Background: the upper half of a counter scale's pillar carries a rocker that lifts the pans. It plugs into the lower half and is topped by an ornament.

Requirements, with heights from the joint face:
- Below 0: enters a 10 mm H7 bore, 16 mm deep, in an Ø18 face. It must hold for good at whatever angle the fitter sets, since the rocker has to line up with a pulley below.
- 183 mm: rocker axle, a 4 mm dowel 18 mm long, across the scale, fixed in this part.
- The rocker's hub is Ø19 × 5.6 mm. It turns 7.4°, and its arms run out to front and back. It goes in tail first.
- Top: takes an M5 stud 7 mm long, at 203 mm.
- Load at the axle: 75 N down and 10 N forwards.
- No turned piece over 300 mm. Polished brass appearance. 300 a year.

A thread would fix the angle by chance, so the joint is a plain press fit. The spigot is Ø10.04 and 15 mm long, with a lead-in at its tip and a relief under the shoulder so that the faces close. With the spigot the piece is 218 mm long, and is turned from C360 bar.

The bending grows downwards from the axle and reaches 10 × 183 = 1,830 N·mm at the joint. In the 9.4 mm relief that is about 22 MPa. The shaft follows the same trend, from Ø12 near the top to Ø14.8 at the foot.

The rocker sits in a milled slot 6 mm wide, from 14 mm below the axle to 12 mm above. Flats 18 mm apart leave 6 mm cheeks for the dowel, in holes 0.03 mm under size.

The M5 hole is 9 mm deep and breaks into the slot. The tap can run through, and a 7 mm stud still ends 1 mm short of the slot.

CAD program (CadQuery, mm):

```python
"""Upper pillar."""

import math

import cadquery as cq

TIGHT = 0.03
HUB_Z = 54
HUB_H = 32
LOWER_L = 225
UPPER_L = 203
JOINT_D, JOINT_L, JOINT_FIT = 10, 15, 0.04  # pressed into the lower half, with the rocker's axle held parallel to the pulley's
FINIAL_M = 5
ROCKER_Z = 494
AXLE_D = 4
UPPER_FLATS = 18
SLOT_W = 6
UPPER_SLOT = (-14, 12)
UPPER_SLOT_R = 1.8
LOWER_Z = HUB_Z + HUB_H
UPPER_Z = LOWER_Z + LOWER_L
UPPER_AXLE = ROCKER_Z - UPPER_Z
FINIAL_HOLE = UPPER_L - UPPER_AXLE - UPPER_SLOT[1] + 1


def egg(z, r, neck, half, radius):
    """An egg-shaped boss between two necks."""
    return [(neck, z - half), (r, z, radius), (neck, z + half)]


JOINT = [(0, -JOINT_L), (JOINT_D / 2 - 0.4, -JOINT_L), *(((JOINT_D + JOINT_FIT) / 2, z) for z in (1.5 - JOINT_L, -2)), *((JOINT_D / 2 - 0.3, z) for z in (-1.2, 0))]
UPPER_PILLAR = [*JOINT, (8.5, 0), (8.5, 0.5), (7.4, 2, 2), (6, 147.5), (7, 148.5), (7, 150.5), (9.8, 153, 1.5), (6.3, 156, 2), (5.2, 162, 8),
                *egg(UPPER_AXLE, 15.5, 5.4, 18.5, 24), (6.3, UPPER_L - 0.5, 0.4), (5.5, UPPER_L), (0, UPPER_L)]


def outline(corners):
    """A closed outline on XZ; a corner's third number is its fillet radius."""
    points = [cq.Vector(c[0], c[1], 0) for c in corners]
    sketch = cq.Workplane("XZ").moveTo(points[0].x, points[0].y)
    for i in range(1, len(corners)):
        point = points[i]
        if len(corners[i]) == 2:
            sketch = sketch.lineTo(point.x, point.y)
            continue
        back = (points[i - 1] - point).normalized()
        ahead = (points[(i + 1) % len(points)] - point).normalized()
        length = corners[i][2] / math.tan(back.getAngle(ahead) / 2)
        start = point + back * length
        end = point + ahead * length
        sketch = sketch.lineTo(start.x, start.y).tangentArcPoint((end.x, end.y), relative=False)
    return sketch.close()


def turned(corners):
    return outline(corners).revolve(360, (0, 0, 0), (0, 1, 0))


def pillar(profile, axle, flats, slot, radius):
    """A turned length whose boss has a slot, two flats and an axle hole."""
    slot_cut = (
        cq.Workplane("YZ", origin=(0, 0, axle + sum(slot) / 2))
        .rect(SLOT_W, slot[1] - slot[0])
        .extrude(flats, both=True)
        .edges("|X")
        .fillet(radius)
    )
    flat_cuts = (
        cq.Workplane("YZ", origin=(0, 0, axle))
        .pushPoints([(flats, 0), (-flats, 0)])
        .rect(flats, 2 * flats)
        .extrude(flats, both=True)
    )
    axle_hole = (
        cq.Workplane("XZ", origin=(0, 0, axle))
        .circle((AXLE_D - TIGHT) / 2)
        .extrude(flats, both=True)
    )
    return turned(profile).cut(slot_cut).cut(flat_cuts).cut(axle_hole)


finial_hole = (
    cq.Workplane("XY", origin=(0, 0, UPPER_L))
    .circle(FINIAL_M / 2)
    .extrude(-FINIAL_HOLE)
)

result = pillar(UPPER_PILLAR, UPPER_AXLE, UPPER_FLATS, UPPER_SLOT, UPPER_SLOT_R).cut(finial_hole)
```
